A rod inside a lifting arm keeps the film carriage upright. Each of its ends swings on a pin, which is the part wanted here.

Measure from the pin's middle. Two steel plates, each 15 mm thick, hold it in 12.05 mm holes; their outer faces are at ±50 mm. Between them the rod's bronze bush, 68.5 mm long with a 12.06 mm bore, turns on the pin through 114° at every lift. The arm's inner faces are at ±57 mm and pass close by the ends. At the carriage's end the pin has to go in and out through a 14 mm hole in the arm's side, which lines up with it near the bottom of the lift; at the other end it goes in before the arm. Rubber plugs then close this hole and the one opposite, each with a lip that stands 2 mm inside the arm.

At both ends of the lift the rod pulls or pushes with 2.9 kN. The pin must not creep out. Two on each robot make 600 a year.

The pin is a bearing surface and a beam at once. Taken as a point load between the plates' inner faces, 2.9 kN x 70 / 4 gives 51 Nm, or about 300 MPa in 12 mm. Mild steel would bend, so the pin is cut from hardened and ground shaft. That also comes with the finish and size the bush needs, so only the ends are worked.

A head would not pass the 14 mm hole. Each end therefore has a groove for a snap-on clip instead, 9 mm across and 1.15 mm wide. The grooves are 101.5 mm apart, which leaves 0.75 mm between clip and plate on each side.

The length is 109 mm. That leaves 2.6 mm of pin outside each groove, and 2.5 mm to the arm's inner faces. The plugs' lips would take 2 mm of that. The 0.5 mm left is less than the 0.8 mm that the pin can slide before a clip stops it, and the arm has another 1 mm of side play on its joints, so an end would rub on a lip near the bottom of the lift. A shorter pin is no cure: the clip needs 2 mm of pin outside its groove, so only 0.6 mm could come off each end. The arm's designer is therefore asked to close both holes with flat 20 mm discs, stuck on the outside of the arm, instead of the plugs. With pin and arm both at the end of their play, 0.7 mm then stays free. The ends are chamfered to enter the bush.

The model, in build123d:

```python
"""Level pin. It stands on z = 0, with its middle at z = 54.5."""

import math
from functools import cache
from build123d import *

PITCH = {3: 0.5, 4: 0.7, 5: 0.8, 6: 1.0, 8: 1.25, 10: 1.5}
CLIP_T = 1.1
COLUMN = 100
CRANK_PIN = 12
LEVEL_PIN_L = COLUMN + 9


def spun(*profile):
    """A solid of revolution about z, from (radius, z) corners."""
    return Solid.revolve(Face(Wire.make_polygon([(r, 0, z) for r, z in profile])), 360, Axis.Z)


def tap_hole(d, depth):
    """A blind tapped hole going down from z = 0, with the drill's run-out and point."""
    core, floor = (d - PITCH[d]) / 2, depth + 3 * PITCH[d]
    return spun((0, 0), (d / 2, 0), (d / 2, -depth), (core, -depth), (core, -floor), (0, -floor - core * math.tan(math.radians(31))))


def facing(point, way):
    """A place at point with its z along way."""
    return Location(Plane(point, z_dir=way))


def shaft(*steps, taps=(), edge=0.8):
    """A turned shaft from z = 0 through steps of (diameter, length), chamfered at both ends; taps are (0 or 1 for the end, thread, depth)."""
    profile, z = [], 0
    for d, length in steps:
        profile += [(d / 2, z), (d / 2, z + length)]
        z += length
    first, last = profile[0][0], profile[-1][0]
    with BuildPart() as part:
        add(spun((0, 0), (first - edge, 0), (first, edge), *profile[1:-1], (last, z - edge), (last - edge, z), (0, z)))
        for end, d, depth in taps:
            add(facing((0, 0, z * end), (0, 0, 2 * end - 1)) * tap_hole(d, depth), mode=Mode.SUBTRACT)
    return part.part


@cache
def make_level_pin():
    groove, middle = (9, CLIP_T + 0.05), COLUMN + 1.5  # DIN 6799
    end = (CRANK_PIN, (LEVEL_PIN_L - middle) / 2 - groove[1])
    return shaft(end, groove, (CRANK_PIN, middle), groove, end, edge=0.5)


result = make_level_pin()
```
